- The lid of a guard cage over an acoustic current meter, on top of a seabed vehicle. It keeps lifting lines off the sensor arms.
- Datum: the cage's upright axis.
- Three posts, 10 mm rods threaded M5 at the top, stand 160 from the axis: one ahead, one at each side. The lid lies on them.
- A 16 mm mast stands 160 behind the axis. It ends 75 above the posts' tops, where a flasher 26 across is glued on after the lid is fitted.
- Below the lid's centre hangs a plastic boss, 45 across and 35 high, with an M5 thread.
- The meter's arms sweep 91 from the axis. Water must reach them freely, and the lid has to move out of the way to lift the meter out.
- Load: a slack line across the middle, 100 N.
- Sea water, painted with the cage.
- One a year.

An open frame lets the water through: a square standing on its corners, with two diagonals, all in bars 10 wide. The corners lie over the posts and the mast, so the bars run straight from support to support.

It is laser-cut from 6 mm stainless 316 in one piece, without welds that could warp it. The mast only passes through, so I let the diagonal between the side posts carry the load alone: 100 × 320 / 4 / 60 mm³ = 133 MPa, below the 205 at which 316 yields.

The eyes over the posts are 24 across with 5.5 holes; three screws free the lid. The mast's eye is 30 across and its hole 17. The flasher keeps the lid on the mast, but the lid slides up by 69, which lifts the 35 mm boss over the posts, and swings aside to free the meter. Paint sets the size of the mast's hole: 0.1 on the mast and in the hole takes 0.4 off the diameter, so with a play of 0.3 the lid would jam. A hole of 17 leaves 0.6 under paint and still can't pass the flasher. A disc of 45 in the middle backs the boss and has a 5.5 hole for its screw.

The part in build123d (millimetres):

```python
"""Cage top."""

import math
from build123d import *

CAGE_R = 160
CAGE_ROD = 10
CAGE_T = 6
MAST_D = 16
MAST_PLAY = 1  # paint takes 0.4 of it
CAGE_HUB_D = 45
CLEAR = {3: 3.4, 4: 4.5, 5: 5.5, 6: 6.6, 8: 9, 10: 11, 12: 13.5}
X = Vector(1, 0, 0)
Z = Vector(0, 0, 1)
UP = (Align.CENTER, Align.CENTER, Align.MIN)
DOWN = (Align.CENTER, Align.CENTER, Align.MAX)
CUT = Mode.SUBTRACT


def at(point, way=Z, across=None):
    """A place whose Z points along way."""
    way = Vector(way)
    return Plane(point, across or (X if abs(way.X) < 0.5 else Z.cross(way)), way).location


def polar(radius, angles):
    return [(radius * math.cos(math.radians(a)), radius * math.sin(math.radians(a))) for a in angles]


def top(points, z):
    return [at((x, y, z)) for x, y in points]


def drill(spots, d, depth):
    with Locations(*spots):
        Cylinder(d / 2, depth, align=DOWN, mode=CUT)


CAGE_POSTS = polar(CAGE_R, (0, 90, 270))


def cage_frame():
    """A square on its corners, with an eye for each rod."""
    with BuildSketch(mode=Mode.PRIVATE) as outline:
        side = CAGE_R * math.sqrt(2)
        Rectangle(side + CAGE_ROD, side + CAGE_ROD, rotation=45)
        Rectangle(side - CAGE_ROD, side - CAGE_ROD, rotation=45, mode=CUT)
        for angle in (0, 90):
            Rectangle(2 * CAGE_R, CAGE_ROD, rotation=angle)
        with Locations(*CAGE_POSTS):
            Circle(12)
        with Locations((-CAGE_R, 0)):
            Circle(15)
    extrude(outline.sketch, CAGE_T)


def cage_eyes(d):
    drill(top(CAGE_POSTS, CAGE_T), d, CAGE_T)
    drill(top([(-CAGE_R, 0)], CAGE_T), MAST_D + MAST_PLAY, CAGE_T)


with BuildPart() as frame:
    cage_frame()
    Cylinder(CAGE_HUB_D / 2, CAGE_T, align=UP)
    cage_eyes(CLEAR[5])
    drill(top([(0, 0)], CAGE_T), CLEAR[5], CAGE_T)

result = frame.part
```
